A toy cat's nose is small enough to choke on, so it must never come off. It is a separate part because it is black and the face is white.

- It sits in an oval pocket in the muzzle, 17.1 x 10.9 mm at the floor and slightly wider toward the front.
- The muzzle's surface slopes. It lies about 7 mm ahead of that floor in the middle, but less than 1 mm at the pocket's upper edge. The nose should show, but give fingers little to grip.
- The floor is 1.6 mm thick with a 2.5 mm hole in its middle. A driver reaches it from behind while the head is open.
- The stock screw there is 2.2 mm, 6.5 mm long under the head.
- Load: 90 N straight forward.
- Indoor use; saliva and wiping.
- 100,000 a year.

Glue alone would leave the 90 N to workmanship, so the nose is held by the screw from inside the head. It is injection moulded in black ABS, which needs no paint that could be licked off.

The foot is 17 x 10.8 mm and fills the pocket with 0.05 mm to spare on each side. The nose is 10.3 mm long, so in the middle less than 4 mm stands out of the muzzle. At the top, where the muzzle falls away, most of its side shows; the front is rounded.

Inside, the nose is hollowed so that it does not sink. A 4.6 mm boss with a 1.85 mm pilot stands in the hollow, level with the foot. The screw reaches 6.5 - 1.6 = 4.9 mm into it. Round the screw the boss has about 12.8 mm² of section, so 90 N gives 7 MPa. The pilot is blind, so nothing shows at the front.

The model, in CadQuery:

```python
"""Nose. x is across, y up and z forward. The pocket's floor lies at z = 42, and the middle of its screw hole at x = 0, y = 142.8."""

import math
import cadquery as cq

NOSE = [(42, 142.8, 8.5, 5.4), (45.5, 142.8, 8.35, 5.25), (48.5, 142.6, 7.8, 4.9), (50.7, 142.1, 6.2, 4), (51.9, 141.6, 3.5, 2.3), (52.3, 141.4, 0.6, 0.4)]  # forward, height, half width, half height
RIB_DRAFT = 0.7


def nose_form(wall=0.0):
    rows = NOSE[:-2] if wall > 0.5 else NOSE
    sections = [
        cq.Workplane("XY", origin=(0, height, forward - wall * k / 3)).ellipse(wide - wall, high - wall).val()
        for k, (forward, height, wide, high) in enumerate(rows)
    ]
    return cq.Workplane(obj=cq.Solid.makeLoft(sections))


PILOT = 1.85
BOSS = 4.6


def peg(d, at, tip, root, draft=RIB_DRAFT):
    """A round boss or core pin along z that is d across at its tip and grows toward its root."""
    high = abs(root - tip)
    cone = cq.Solid.makeCone(d / 2, d / 2 + high * math.tan(math.radians(draft)), high, cq.Vector(*at, tip), cq.Vector(0, 0, root - tip))
    return cq.Workplane(obj=cone)


def pilot(at, mouth, end, d=PILOT):
    """A cored hole that is d across at its mouth."""
    return peg(d, at, mouth, end, -RIB_DRAFT)


def boss(at, tip, root, d=BOSS):
    """A boss for a tapping screw, cored down to the wall that it stands on."""
    return peg(d, at, tip, root).cut(pilot(at, tip, root))


room = nose_form(1.4).cut(boss((0, NOSE[0][1]), NOSE[0][0], 55))
nose = nose_form().cut(room)

result = nose
```
